A toy robot has a gun for a right hand. It should look like one with several barrels, fires nothing, and must neither come off nor turn.

The forearm's two halves close round it. Datum: the inner face of the forearm's end wall, on the wrist axis.
- End wall: 1.6 mm thick, with a 19.1 mm round opening.
- Behind it: a groove 1.6 mm long and 23 mm across, closed at the back by a rib with a 17 mm hole.
- In the groove: two flat pads face each other, 19.7 mm apart.
- In front of the wall, nothing limits it.

Load: the toy, up to 300 g, may land on it from 850 mm, 2.5 J. No sharp points; children from four up. Indoor use. 200,000 a year.

The forearm closes round this piece, so it can hold itself without screw or glue. A flange 21.4 mm across and 1.4 thick lies in the groove, too large for either hole. Two flats, 19.6 mm apart, meet the pads and stop it turning.

I choose ABS for its toughness. The body is 19 mm across and hollow from behind, with walls of about 1.6 mm, so it cools evenly and has some give.

Five barrels, 3.3 mm thick at the root, stand on a 10.2 mm circle. That leaves 2.7 mm between neighbours, enough steel in the mould. They rise from a face sunk 0.8 mm and end 4.6 mm past the rim. Their ends are blunt and chamfered, with a 1.2 mm blind hole as a muzzle. They are the part most exposed in a fall, which the drop test must judge.

Everything draws along the axis, so a two-plate mould is enough.

CAD program (CadQuery, mm):

```python
"""Cannon."""

import math
import cadquery as cq

WALL = 1.5
DRAFT = 1.0
LEAST_DRAFT = 0.6
CANNON_D, CANNON_L, CANNON_DISH_D, CANNON_DISH = 19, 8.9, 15.4, 0.8
BARRELS, BARREL_D, BARREL_L, BARREL_R = 5, 3.3, 4.6, 5.1
CANNON_FLANGE_D, CANNON_FLANGE_T, CANNON_FLATS = 21.4, 1.4, 19.6


def tan(degrees):
    return math.tan(math.radians(degrees))


def cannon():
    """It points to +Z, from the back of its flange."""
    face, muzzle = CANNON_L - CANNON_DISH, CANNON_L + BARREL_L
    core_r, core_top = (CANNON_D - 2 * WALL - 0.2) / 2, face - WALL

    # Flange, body, dish and hollow core in one turned profile
    body = (
        cq.Workplane("XZ")
        .polyline([
            (core_r - tan(DRAFT), 0),
            (CANNON_FLANGE_D / 2, 0),
            (CANNON_FLANGE_D / 2 - CANNON_FLANGE_T * tan(DRAFT), CANNON_FLANGE_T),
            (CANNON_D / 2, CANNON_FLANGE_T),
            (CANNON_D / 2 - (CANNON_L - CANNON_FLANGE_T) * tan(LEAST_DRAFT), CANNON_L),
            (CANNON_DISH_D / 2, CANNON_L),
            (CANNON_DISH_D / 2 - CANNON_DISH * tan(10), face),
            (0, face),
            (0, core_top),
            (core_r - (core_top + 1) * tan(DRAFT), core_top),
        ])
        .close()
        .revolve(360, (0, 0), (0, 1))
        .faces(">Z")
        .edges(cq.selectors.RadiusNthSelector(-1))
        .fillet(0.7)
    )

    # The flats reach only the flange
    flats = cq.Workplane("XY").rect(24, CANNON_FLATS).extrude(CANNON_L + 1, taper=DRAFT)
    body = body.intersect(flats)

    # One barrel with its bore
    bore_end = CANNON_L + 1.6
    barrel = (
        cq.Workplane("XZ")
        .polyline([
            (0, face),
            (BARREL_D / 2, face),
            (BARREL_D / 2 - (muzzle - face) * tan(2), muzzle),
            (0.6, muzzle),
            (0.6 - (muzzle - bore_end) * tan(DRAFT), bore_end),
            (0, bore_end),
        ])
        .close()
        .revolve(360, (0, 0), (0, 1))
        .faces(">Z")
        .edges(cq.selectors.RadiusNthSelector(-1))
        .chamfer(0.3)
    )
    barrels = (
        cq.Workplane("XY")
        .polarArray(BARREL_R, 90, 360, BARRELS)
        .eachpoint(lambda loc: barrel.val().moved(loc), True)
    )
    return body.union(barrels)


result = cannon()
```
